- Closes the gear room on top of a rotating camera head, and the wiring room below it; both take the same piece, 300 a year.
- Datum: the head's axis of rotation (z 0) and the camera's pan axis (u 0, aft positive), in mm.
- Flat seat at z 38, between end faces at u -22.2 and 81. The neighbours' skin has a 53 radius about the axis of rotation.
- Seal: 1 mm cord in the seat, u -19 to 78, y ±28, squeezed 0.25.
- Seat threads: M2.5 at u -16, 14.3, 44.6 and 74.9, y ±32.
- Contents: gears up to z 41.2 and y ±22.4; a pin head to z 43.8 at u 36; a hub to z 45.2 at u 64.8; below, wires to about z 47 at u 6.
- 1 bar of gas inside; knocks and water outside.

The cover must hold tall parts in the middle and still stay within a 53 mm radius. So its room has two steps: up to z 44.3 across y ±26 for the gears, and up to z 48.7 across y ±17 for the pin's head, hub and wires. The round skin leaves 1.6 mm at the outer step's edge, 1.4 mm at the inner one's and 4.3 mm on the centre line.

It is milled from 6061 aluminium and hard anodised, light for a part that turns with the head, yet with a hard skin against pipe walls. Two steps cost little more to mill than one.

Gas at 1 bar lifts it with about 97 × 56 × 0.1 = 540 N, or 68 N for each of eight screws. They are countersunk M2.5 x 6, because the skin falls away steeply there. A cap head, 4.5 mm wide and 2.5 mm high, is too tall: even with only 1.3 mm of metal under it, it reaches z 41.8, and its outer edge stands 0.9 mm outside the 53 mm radius, open to knocks. The countersunk heads lie in bores 5.6 mm wide down to z 39.9, with a 90 degree countersink below. Their rims stay at a radius of 52.94 mm, just inside the skin, and the screws reach 4.1 mm into the seat's threads. The ends leave 0.2 mm to each neighbour.

The part in OpenSCAD (millimetres):

```openscad
// Cheek cover.

$fn = 96;

SIDES = [-1, 1];  // left, right
CLEAR = 2.9;  // M2.5, ISO 273, medium
HEAD_R = 53;
COVER_Z = 38;
COVER_U = [-22, 81];
CHEEK_ROOM = [-17, 76, 26];
CHEEK_COVER_SCREWS = [for (k = [0:3], s = SIDES) [-16 + 30.3 * k, s * 32]];
// countersunk M2.5: width of the head, and z of its rim, which stays inside HEAD_R
SCREW_HEAD = 5.6;
SCREW_SEAT = 39.9;
COVER_HALF = 36.5;
eps = 0.01;

// A segment of the head's round, lying along x.
module shell() {
    translate([COVER_U[0], 0, 0])
        rotate([90, 0, 90])
            linear_extrude(COVER_U[1] - 0.2 - COVER_U[0])
                intersection() {
                    circle(HEAD_R, $fn = 360);
                    translate([-COVER_HALF, COVER_Z])
                        square([2 * COVER_HALF, HEAD_R + 1 - COVER_Z]);
                }
}

// A pocket from the underside up to z = top, with rounded corners.
module room(half, top, r = 3.5) {
    translate([0, 0, COVER_Z - eps])
        linear_extrude(top - COVER_Z + eps)
            offset(r) offset(delta = -r)
                translate([CHEEK_ROOM[0], -half])
                    square([CHEEK_ROOM[1] - CHEEK_ROOM[0], 2 * half]);
}

// Clearance hole, 90 degree countersink and the head's way in from above.
module screw_hole() {
    rotate_extrude()
        polygon([
            [0, COVER_Z - eps],
            [CLEAR / 2, COVER_Z - eps],
            [CLEAR / 2, SCREW_SEAT - (SCREW_HEAD - CLEAR) / 2],
            [SCREW_HEAD / 2, SCREW_SEAT],
            [SCREW_HEAD / 2, HEAD_R],
            [0, HEAD_R]
        ]);
}

module cheek_cover() {
    difference() {
        shell();
        room(CHEEK_ROOM[2], 44.3);
        room(17, 48.7);
        for (p = CHEEK_COVER_SCREWS)
            translate(p) screw_hole();
    }
}

cheek_cover();
```
